One of three motors in a row has to stand further back than its neighbours, because a coupling sits on its shaft. Design the piece between that motor and the mounting plate.

The plate has a 70 mm bore, 3 deep, and four M5 threads on a 90 mm circle at 45°. The motor has a 69.98 mm spigot, 3 high, and the same screw pattern in an 80 mm square flange. The coupling is 24 mm across and ends 54 mm ahead of the motor's face; it must not touch the plate. The motors on either side are fitted first; with their belts tight, their flats lie 50 mm from this one's axis.

The motor weighs about 2.8 kg, hangs out level and gives 1.4 N m. Its shaft must stay in line with the plate's bore. Indoor use with some splashing, 400 a year.

The coupling ends 54 mm from the motor's face, so a length of 55 mm keeps it 1 mm short of the plate's face and 4 mm off the floor of the plate's bore.

Everything that matters here is round and concentric, so the spacer is turned from 6061-T6, which is light for a piece that travels on the arm. A 69.96 mm spigot, 2.5 high, centres it in the plate. A 70 mm recess, 4 deep, takes the motor's spigot. Between them a 56 mm bore leaves 16 mm round the coupling.

The outside is 99 mm. That encloses the 90 mm screw circle and clears the motors on either side by 0.5 mm. Four 5.5 mm holes run right through, so long M5 screws clamp motor, spacer and plate together and the spacer needs no threads.

The model, in CadQuery:

```python
"""Motor spacer, its axis along z: the plate's face is at z = 0, the motor's at z = 55."""

import cadquery as cq

CLEAR = {5: 5.5}
SLIP = 0.04
LEAD = 0.5  # lead-in chamfer
SMALL = dict(spigot=70, pcd=90)
PLATE = dict(spacer=55, spacer_d=99)

spigot = (
    cq.Workplane("XY")
    .circle((SMALL["spigot"] - SLIP) / 2)
    .extrude(-2.5)
    .faces("<Z")
    .chamfer(LEAD)
)

spacer = (
    cq.Workplane("XY")
    .circle(PLATE["spacer_d"] / 2)
    .extrude(PLATE["spacer"])
    .faces("<Z or >Z")
    .chamfer(LEAD)
    .union(spigot)
)

# stepped bore, each proud edge chamfered
spacer = spacer.faces(">Z").workplane().cboreHole(56, SMALL["spigot"], 4)
spacer = spacer.edges(cq.selectors.RadiusNthSelector(0)).chamfer(LEAD)
spacer = spacer.faces(">Z").edges(cq.selectors.RadiusNthSelector(0)).chamfer(LEAD)

result = (
    spacer
    .copyWorkplane(cq.Workplane("XY", origin=(0, 0, PLATE["spacer"])))
    .polarArray(SMALL["pcd"] / 2, 45, 360, 4)
    .hole(CLEAR[5], PLATE["spacer"])
)
```
